This gear turns a robot's hollow forearm shaft with 760 Nm rated and 2,100 Nm peak, at 25 rpm in oil. Measured outward from the shaft's end face: the shaft is 110 mm across with a 76 mm bore, and has twelve M8 threads and four 8 mm pin holes on a 93 mm circle, and an O-ring in a step round its end that keeps the oil out of the joint; a bearing spacer, 124 mm outside, ends at −6 mm and must be clamped; a pinion of 13 teeth, module 3, shift +0.3, runs 151.5 mm off the axis from −2 to 30 mm, and a wheel on the pinion's shaft, 158 mm across, from −18 to −2 mm; a lip seal for 120 mm sits from 35 to 48 mm. A fixed cable guide, 72 mm across, passes through the middle and widens from 27 mm outward to 104 mm at 49 mm; the housing leaves 276 mm across, and 500 gears are needed a year.

The centre distance and pinion leave 88 teeth with a shift of −0.3, 268 mm over the tips. At the peak they carry 2,100 Nm / 0.132 m = 16 kN over a 30 mm face, so I use case-hardened 16MnCr5.

One piece does four jobs. A rim 6 mm deep fits over the shaft and clamps the spacer. A 16 mm web takes the screws. The teeth surround it, and a ground 120 mm collar is the seal's track, with a cone that leads it into the lip.

The web's bore is 76 mm, 2 mm clear of the guide all round. Outside the web it opens to 109 mm, which clears the screw heads and the guide's wide end.

Twelve M8 screws of class 12.9 hold 12 × 29 kN × 0.15 × 0.0465 m = 2.4 kNm by friction, and four pins back them up. The 0.15 needs dry faces, so shaft and web are degreased before they are joined.

Twelve 25 mm holes lighten the disc and leave 19 mm under the tooth roots.

CAD program (build123d, mm):

```python
"""Roll gear."""

import math
from typing import NamedTuple
from build123d import *

UP = (0, 0, 1)
DOWN = (0, 0, -1)


class Gear(NamedTuple):
    """backlash: what comes off the thickness of this gear's teeth."""
    module: float
    teeth: int
    shift: float
    backlash: float

    @property
    def radius(self):
        return self.module * self.teeth / 2

    @property
    def tip(self):
        return self.radius + self.module * (1 + self.shift)


class Holes(NamedTuple):
    """Holes from spots on a face that looks along up. kind: drill, tap or ream. over: metal above the spots. fine: the pitch, if not coarse."""
    name: str
    kind: str
    spots: list
    up: tuple
    d: float
    depth: float
    over: float = 0.0
    fine: float = 0.0

    @property
    def pitch(self):
        return self.fine or PITCH.get(self.d, 0)

    @property
    def drill(self):
        return {"drill": self.d, "ream": round(self.d) - 0.2, "tap": self.d - self.fine if self.fine else TAP_DRILL.get(self.d)}[self.kind]

    @property
    def drill_depth(self):
        return self.depth + {"drill": 0, "ream": 2, "tap": 2 * self.pitch}[self.kind]


class Seat(NamedTuple):
    """A round face or bore with its floor at at. cored: the opening that is there already. fit: to size H7, with a lead-in."""
    name: str
    at: tuple
    up: tuple
    d: float
    height: float
    cored: float = 0.0
    fit: bool = False


class Flat(NamedTuple):
    """A faced pad or rim between two opposite corners."""
    name: str
    low: tuple
    high: tuple
    up: tuple


class BackFace(NamedTuple):
    """A square motor pad that is faced from behind, through its pilot bore; up is the side of the bore."""
    name: str
    at: tuple
    up: tuple


class Mark(NamedTuple):
    """An engraved line between two points of a face."""
    name: str
    start: tuple
    end: tuple
    up: tuple


def steps(count, first=0.0):
    return tuple(first + 360 * k / count for k in range(count))


def polar(radius, angle):
    return radius * math.cos(math.radians(angle)), radius * math.sin(math.radians(angle))


def pinned(radius, count, pins):
    """A screw circle in which pins take the places at those angles: the screws, the pins."""
    return (radius, tuple(a for a in steps(count) if a not in pins)), (radius, pins)


def ring(pattern, centre, axis):
    """The spots of a screw circle (radius, angles) round an axis."""
    plane = Plane.YZ if axis[0] else Plane.XZ if axis[1] else Plane.XY
    return [tuple(plane.from_local_coords(polar(pattern[0], a)) + Vector(centre)) for a in pattern[1]]


STOCK = 3
LEAD_IN = 0.8
PLAY = 0.02  # a side, off a pilot
TIGHT = 0.01  # a side, on a pressed shaft
SEAL_LEAD = (3, 6)  # the cone that leads a shaft into a lip seal, DIN 3760: rise, length
MARK_DEPTH = 0.5
PITCH = {3: 0.5, 4: 0.7, 5: 0.8, 6: 1.0, 8: 1.25, 10: 1.5, 12: 1.75, 16: 2.0, 20: 2.5, 24: 3.0}
TAP_DRILL = {3: 2.5, 4: 3.3, 5: 4.2, 6: 5.0, 8: 6.8, 10: 8.5, 12: 10.2, 16: 14.0, 20: 17.5, 24: 21.0}
CLEAR = {3: 3.4, 4: 4.5, 5: 5.5, 6: 6.6, 8: 9.0, 10: 11.0, 12: 13.5, 16: 17.5, 20: 22.0, 24: 25.0}
MOTOR_PAD = (134, 34.5)  # across, corner radius
ROLL_GEAR = Gear(3, 88, -0.3, 0.14)
REAR_BEARING = (110, 150, 25)  # 32922
REAR_SEAL = (120, 140, 13)
HUB_PIN = (8, 24)
ROLL_GEAR_RING, ROLL_GEAR_PINS = pinned(46.5, 16, steps(4))
REAR_JOURNAL = REAR_BEARING[0] / 2 + 2.5 * TIGHT


def stepped(outside, inside=(), edge=0.5):
    """A turned section from steps (radius, from z, to z), with the outer corners and the bore's mouths chamfered. A cone joins steps that don't meet."""
    def side(rows, way):
        points = []
        for k, (r, low, high) in enumerate(rows):
            before, after = (rows[j] if 0 <= j < len(rows) else (r - way * 9, high, low) for j in (k - 1, k + 1))
            if low < high:
                points += [(r - way * edge, low), (r, low + edge)] if way * (r - before[0]) > 2 * edge and before[2] == low else [(r, low)]
            points += [(r, high - edge), (r - way * edge, high)] if way * (r - after[0]) > 2 * edge and after[1] == high > low else [(r, high)]
        return points
    return side(outside, 1), side(inside, -1) if inside else [(0, outside[0][1]), (0, outside[-1][2])]


ROLL_TEETH = (0, 30)
ROLL_GEAR_WEB = 16
ROLL_GEAR_END = 53
ROLL_GEAR_SECTION = stepped([(68, -6, 0), (ROLL_GEAR.tip, *ROLL_TEETH), (REAR_SEAL[0] / 2, ROLL_TEETH[1], ROLL_GEAR_END - SEAL_LEAD[1]), (REAR_SEAL[0] / 2 - SEAL_LEAD[0], ROLL_GEAR_END, ROLL_GEAR_END)],
                            [(REAR_JOURNAL + PLAY, -6, 0), (38, 0, ROLL_GEAR_WEB), (54.5, ROLL_GEAR_WEB, ROLL_GEAR_END)])


def lightening(radius, count, width):
    return Holes("lightening", "drill", ring((radius, steps(count, 180 / count)), (0, 0, 0), UP), DOWN, 25, width + 1)


ROLL_GEAR_CUTS = [
    Holes("tube screws", "drill", ring(ROLL_GEAR_RING, (0, 0, 0), UP), DOWN, CLEAR[8], ROLL_GEAR_WEB + 1),
    Holes("tube pins", "drill", ring(ROLL_GEAR_PINS, (0, 0, 0), UP), DOWN, HUB_PIN[0], ROLL_GEAR_WEB + 1),
    lightening(96, 12, ROLL_TEETH[1]),
]


def outline(points, plane=Plane.XY, inset=0.0, flowing=False):
    """A face through corners (u, v) or (u, v, radius), drawn in by inset. flowing: parabolas round the corners, as in a section of a sculpted casting."""
    flat = [Vector(p[0], p[1]) for p in points]
    sense = math.copysign(1, sum(a.cross(b).Z for a, b in zip(flat, flat[1:] + flat[:1])))
    bends = []
    for k, p in enumerate(points):
        come, go = (flat[k] - flat[k - 1]).normalized(), (flat[(k + 1) % len(flat)] - flat[k]).normalized()
        turn = math.atan2(come.cross(go).Z, come.dot(go))
        left = Vector(-(come + go).Y, (come + go).X).normalized()
        corner = flat[k] + left * (sense * inset / math.cos(turn / 2))
        if len(p) > 2 and abs(turn) > 1e-6:
            r = max(p[2] - inset * sense * math.copysign(1, turn), 1)
            reach, sag = r * abs(math.tan(turn / 2)), math.copysign(r / math.cos(turn / 2) - r, turn)
            bends.append([corner - come * reach, corner if flowing else corner + left * sag, corner + go * reach])
        else:
            bends.append([corner])
    return face_of(bends, plane, Edge.make_bezier if flowing else Edge.make_three_point_arc)


def hull(circles, plane=Plane.XY, inset=0.0):
    """A face stretched round circles (u, v, radius) that are listed anticlockwise."""
    normals = [math.atan2(b[1] - a[1], b[0] - a[0]) - math.acos((a[2] - b[2]) / math.dist(a[:2], b[:2])) for a, b in zip(circles, circles[1:] + circles[:1])]
    bends = []
    for k, (u, v, r) in enumerate(circles):
        sweep = (normals[k] - normals[k - 1]) % math.tau
        bends.append([Vector(u, v) + Vector(polar(r - inset, math.degrees(normals[k - 1] + sweep * t))) for t in (0, 0.5, 1)])
    return face_of(bends, plane)


def face_of(bends, plane, curve=Edge.make_three_point_arc):
    """A face from sharp corners (one point) and arcs (three), with straight lines between them."""
    bends = [[plane.from_local_coords(p) for p in bend] for bend in bends]
    edges = []
    for bend, following in zip(bends, bends[1:] + bends[:1]):
        if len(bend) > 1:
            edges.append(curve(*bend))
        if (following[0] - bend[-1]).length > 1e-6:
            edges.append(Edge.make_line(bend[-1], following[0]))
    return Face(Wire(edges))


def oblong(u0, u1, v0, v1, radius):
    return [(u0, v0, radius), (u1, v0, radius), (u1, v1, radius), (u0, v1, radius)]


def turned(profile, plane=Plane.XY, at=(0, 0, 0), mode=Mode.ADD):
    """Revolves (radius, height) points about the plane's normal through at."""
    centre = plane.origin + Vector(at)
    revolve(outline(profile, Plane(centre, x_dir=plane.x_dir, z_dir=-plane.y_dir)), Axis(centre, plane.z_dir), mode=mode)


def turned_section(section):
    turned([*section[0], *reversed(section[1])])


def disc(radius, low, high, bore=0.0):
    return [(bore, low), (radius, low), (radius, high), (bore, high)]


def seats(spots, up, link=Location()):
    return [link * Plane(p, z_dir=up).location for p in spots]


def cutter(cut):
    """The room that one machined feature takes, along z."""
    if isinstance(cut, Holes):
        tip = cut.drill_depth + cut.drill / 2 * math.tan(math.radians(20))
        drilled = [(cut.drill / 2, -cut.depth), (cut.drill / 2, -cut.drill_depth)] if cut.kind != "drill" else []
        profile = [(0, cut.over + 0.5), (cut.d / 2, cut.over + 0.5), (cut.d / 2, -cut.depth), *drilled, (0, -tip)]
    elif isinstance(cut, Seat) and cut.fit:
        profile = [(0, 0), (cut.d / 2, 0), (cut.d / 2, cut.height - LEAD_IN), (cut.d / 2 + LEAD_IN + 0.5, cut.height + 0.5), (0, cut.height + 0.5)]
    else:
        profile = disc(cut.d / 2, 0, cut.height + 0.5)
    return Solid.revolve(outline(profile, Plane.XZ), 360, Axis.Z)


def machine(cuts):
    """Takes the faces, bores and holes of a list out of the part."""
    tools = []
    for cut in cuts:
        if isinstance(cut, Flat):
            margin = Vector(*(1 - abs(u) for u in cut.up))
            a, b = Vector(cut.low) - margin, Vector(cut.high) + margin + Vector(cut.up) * 3 * STOCK
            tools.append(Solid.make_box(*(abs(v) for v in b - a), Plane(tuple(map(min, a, b)))))
        elif isinstance(cut, BackFace):
            half = MOTOR_PAD[0] / 2 + 0.5
            tools.append(Solid.extrude(outline(oblong(-half, half, -half, half, MOTOR_PAD[1] + 0.5), Plane(cut.at, x_dir=UP, z_dir=cut.up)), Vector(cut.up) * -2 * STOCK))
        elif isinstance(cut, Mark):
            line = Vector(cut.end) - Vector(cut.start)
            plane = Plane(cut.start, x_dir=line, z_dir=cut.up)
            tools.append(Solid.make_loft([hull([(0, 0, r), (line.length, 0, r)], plane.offset(r - MARK_DEPTH)).outer_wire() for r in (0.03, 2 * MARK_DEPTH)], ruled=True))
        else:
            tool = cutter(cut)
            tools += [p * tool for p in seats([cut.at] if isinstance(cut, Seat) else cut.spots, cut.up)]
    if tools:
        add(tools, mode=Mode.SUBTRACT)


def hob(gear, low, high):
    """Cuts the involute gaps of a gear between two heights; a tooth points along +x."""
    pressure = math.radians(20)
    base, root, outer = gear.radius * math.cos(pressure), gear.tip - 2.25 * gear.module, gear.tip + 0.1 * gear.module
    thickness = gear.module * (math.pi / 2 + 2 * gear.shift * math.tan(pressure)) - gear.backlash

    def flank(r, side):
        roll = math.acos(base / max(r, base))
        half_tooth = thickness / (2 * gear.radius) + math.tan(pressure) - pressure - math.tan(roll) + roll
        return Vector(*polar(r, side * (180 / gear.teeth - math.degrees(half_tooth))), low)

    start = max(base, root)
    radii = [start + (outer - start) * t for t in (0, 0.1, 0.3, 0.6, 1)]
    edges = [Edge.make_spline([flank(r, side) for r in radii]) for side in (1, -1)]
    edges += [Edge.make_line(flank(root, side), flank(start, side)) for side in (1, -1) if start > root]
    edges += [Edge.make_three_point_arc(flank(r, 1), (r, 0, low), flank(r, -1)) for r in (root, outer)]
    gap = Solid.extrude(Face(Wire(edges)), (0, 0, high - low))
    add([Rot(0, 0, a) * gap for a in steps(gear.teeth, 180 / gear.teeth)], mode=Mode.SUBTRACT)


with BuildPart() as gear:
    turned_section(ROLL_GEAR_SECTION)
    machine(ROLL_GEAR_CUTS)
    hob(ROLL_GEAR, *ROLL_TEETH)

result = gear.part
```
